Under the sliding cargo cassette of a drone, this part joins the two front arms across the body, together with a second beam 48 mm ahead of it. Measure from the centre plane and the arms' common axis. Each arm's clamps sit 162 and 188 mm out, with M5 bolts 26 mm above and below the axis and a 4 mm pin on it. The cassette's floor passes 27 mm below the axis, and the belly shell's inner face is about 68 mm below. The side frames are 2 mm plates, 153 to 155 mm out; M4 screws tie the part to blocks on their outsides, 161 mm out, 91 and 135 mm up. A door-bolt holder hangs on two 2.9 mm screws 20 mm either side, 48 mm down. Each arm's rotors lift 132 N at 730 mm, in a direction 33 degrees out of the part's plane. Sixty a year, in damp air.

Only 41 mm lies between cassette and belly, so the beam has to be strong in little depth. I cut it by laser from 3 mm 7075-T6, chamfer its edges and anodise it.

It is a flat U. The crosspiece runs from 31 to 65 mm below the arm axis, 34 mm deep, which leaves 4 mm under the cassette and about 3 mm over the shell. Its ends widen round the arm clamps and rise beside the side frames to the tie screws.

In its plane the lift is 132 x cos 33° = 111 N, or 64 N m at the side frame, and each beam takes half. The weakest section is there, where a round relief clears the frame's lower edge and leaves 27 mm: 85 MPa. The lift's other part adds about 10 MPa, still far below this alloy's yield of some 500 MPa. The holder's screw holes lie at mid depth, where bending stress is lowest.

The model, in FreeCAD:

```python
"""Inner yoke. x runs across from the centre plane, y up and z ahead; the arms' axis lies at y = 199."""

import FreeCAD as App
import Part
from FreeCAD import Vector

SIDES = (1, -1)
CLEAR = {3: 3.4, 4: 4.5, 5: 5.5}  # clearance holes, ISO 273
PLATE, THIN = 3, 2
FRONT_W = 199
ROOT_CLAMPS = 26
CLAMP_BOLTS = 52
DOWEL = 4
ROOT_L = 14
BOLT_SCREWS = (20, 151)
FRAME_Y = 153
FRAME_LOW = 168
FRAME_OUT = FRAME_Y + THIN
CLEAT = 12
CLEAT_WIDE = 44
YOKE_CLEAT_W = 312
YOKE_OUTSIDE, YOKE_TOP = ((110, 134), (160, 140), (182, 148), (197, 164), (197, 234)), (172, 342)
FRONT_CLAMP = FRAME_OUT + (ROOT_L + ROOT_CLAMPS) / 2  # the inner pair lies on the side frame


def grid(dx, dy):
    return [(i * dx / 2, j * dy / 2) for i in SIDES for j in SIDES]


def cleat_holes(y, w):
    return [(dy, w + dw) for dy, dw in grid(2 * y, CLEAT_WIDE)]


def drills(points, r):
    return [Part.makeCylinder(r, PLATE, Vector(x, y, 0)) for x, y in points]


top = [(YOKE_TOP[0], 256), YOKE_TOP]

half = [*YOKE_OUTSIDE, *top, (FRAME_OUT, YOKE_TOP[1])]
corners = [*half, (FRAME_OUT, FRAME_LOW), (-FRAME_OUT, FRAME_LOW), *((-y, w) for y, w in reversed(half))]
outline = Part.makePolygon([Vector(x, y, 0) for x, y in [*corners, corners[0]]])
part = Part.Face(outline).extrude(Vector(0, 0, PLATE))

upright = [e for e in part.Edges if e.BoundBox.ZLength > PLATE / 2]
part = part.makeFillet(5, [e for e in upright if abs(e.CenterOfMass.y - FRAME_LOW) > 0.1])

# relief for the side frame's edge
relief = Part.makeCylinder(5, PLATE, Vector(-(FRAME_OUT - 3.5), FRAME_LOW + 3.4, 0))
cuts = [relief, relief.mirror(Vector(0, 0, 0), Vector(1, 0, 0))]

cuts += drills(
    [(s * FRONT_CLAMP + y, FRONT_W + w) for s in SIDES for y, w in grid(ROOT_CLAMPS, CLAMP_BOLTS)], CLEAR[5] / 2
)
cuts += drills(cleat_holes(FRAME_OUT + CLEAT / 2, YOKE_CLEAT_W), CLEAR[4] / 2)
cuts += drills([(s * FRONT_CLAMP + k * ROOT_CLAMPS / 2, FRONT_W) for s in SIDES for k in SIDES], DOWEL / 2 + 0.1)
cuts += drills([(s * BOLT_SCREWS[0], BOLT_SCREWS[1]) for s in SIDES], CLEAR[3] / 2)

result = part.cut(cuts)
Part.show(result)
```
